We need a cross-piece that closes the rear end of a mobile robot's welded steel frame. Heights are from the top of the floor plate.

- Two upright side plates, 4 mm thick with inner faces 172 mm apart, end in one plane and are 95 mm high there. The piece ties these ends and the floor plate together.
- A 4 mm shelf between the sides, its top at 87 mm, ends in the same plane and needs support.
- A battery drawer, 170 mm wide and about 8.5 kg, slides out backward along that shelf and must pass.
- The plastic surround of the rear panel stands 4 mm behind the plane, from 86 mm upward. It carries the emergency stop button. A hard blow on it must end in the frame, not in the plastic.

Indoor use; 100 a year.

The piece has to tie three plates, let a drawer through and stop the panel from being knocked inward. One flat plate does all of it, so I laser-cut it from 3 mm S235 and weld it with the frame; it is coated with the frame afterwards.

It is 196 mm wide, so it laps both side plates and leaves 8 mm outside each for a fillet weld. The middle of the top edge lies at 87 mm, level with the shelf, over a width of 172 mm. The drawer passes with 1 mm a side.

Beside this gap two horns, 12 mm wide, rise to 95 mm. They stand directly behind the ends of the side plates. With 3 mm of thickness they leave 1 mm to the surround, so a blow closes that gap and then runs into the sides.

A window of 140 x 47 mm leaves strips 20 mm high above and below it.

CAD program (FreeCAD, mm):

```python
"""Rear beam. Ties the frame's sides under the drawer; its horns back the rear panel against a blow on the stop button.

z = 0 is the ground, 36 mm below the top of the floor plate. x points backward, and the side plates end at x = 333.
"""

import FreeCAD as App
import Part
from FreeCAD import Vector

SKIRT_Z = 36
PANEL_X = 342
SILL_Z = 125
FRAME_Y = 86
BULKHEAD_T = 3
BEAM_X, BEAM_Y, BEAM_TOP = PANEL_X - 9, 98, SILL_Z + 6
DRAWER_Z = SILL_Z - 2


def plate(y0, y1, z0, z1, r=0):
    """A plate as thick as the beam, its corners rounded to r."""
    box = Part.makeBox(BULKHEAD_T, y1 - y0, z1 - z0, Vector(BEAM_X, y0, z0))
    if r:
        box = box.makeFillet(r, [e for e in box.Edges if e.BoundBox.XLength > BULKHEAD_T / 2])
    return box


part = plate(-BEAM_Y, BEAM_Y, SKIRT_Z, BEAM_TOP)
part = part.cut(plate(-FRAME_Y, FRAME_Y, DRAWER_Z, BEAM_TOP))
part = part.cut(plate(16 - FRAME_Y, FRAME_Y - 16, SKIRT_Z + 20, DRAWER_Z - 20, 8))

result = part.removeSplitter()
Part.show(result)
```
